Two of these plates, one each side, hold the foot of the lifting jack on a truck crane's mast. The datum is the top of the mast's flange on the mast's centre line; X points toward the load and Z up.

- The jack's pin is an M16 bolt at X 58, Z 164. The jack's foot, 44 mm wide, sits between the plates.
- The jack pushes down with up to 36 kN on the pair, within 8° of vertical.
- The mast is a steel box tube leaning back 15°. Its front face starts at X 39.4 on the flange.
- Flange bolts with 20 mm washers stand at X 61.5, 35.5 mm either side of the middle. They must stay accessible.
- The plates are fixed for life, outdoors.
- Number: 3,000 a year.

Each plate takes 18 kN. In 8 mm S355 the pin bears with 18,000 / (16 × 8) = 141 MPa, so a plain drilled hole of 16.5 mm will do. The outline is laser cut, and a 22 mm radius leaves almost 14 mm of steel round the hole.

The pin stands 62 mm ahead of the mast's face, which gives 1.1 kNm to hold. The rear edge therefore follows the mast's 15° slope for 178 mm and is welded along it; as a section, that length sees only 27 MPa.

The front edge slopes in toward the foot and meets the flange at X 43. That leaves 8.5 mm to the bolts' washers, room for the weld and for the washers to lie flat.

The model, in CadQuery:

```python
"""Jack bracket, drawn lying flat: X is as on the crane, Y is the height above the flange, and Z runs through the plate from one face."""

from math import cos, radians, sin, tan
import cadquery as cq

PLATE = 8
PIN_HOLE = 16.5
MAST = 76.2
MAST_LEAN = 15
JACK_X = 58
JACK_UP = 164
BRACKET_R = 22
BRACKET_H = 172
BRACKET_TOE = 43


def nose(angle):
    a = radians(angle)
    return (JACK_X + BRACKET_R * cos(a), JACK_UP + BRACKET_R * sin(a))


face, slope = MAST / 2 / cos(radians(MAST_LEAN)), tan(radians(MAST_LEAN))
bracket = (
    cq.Workplane("XY")
    .moveTo(*nose(-20))
    .threePointArc(nose(40), nose(100))
    .lineTo(face - BRACKET_H * slope, BRACKET_H)
    .lineTo(face, 0)
    .lineTo(BRACKET_TOE, 0)
    .close()
    .moveTo(JACK_X, JACK_UP)
    .circle(PIN_HOLE / 2)
    .extrude(PLATE)
)

result = bracket
```
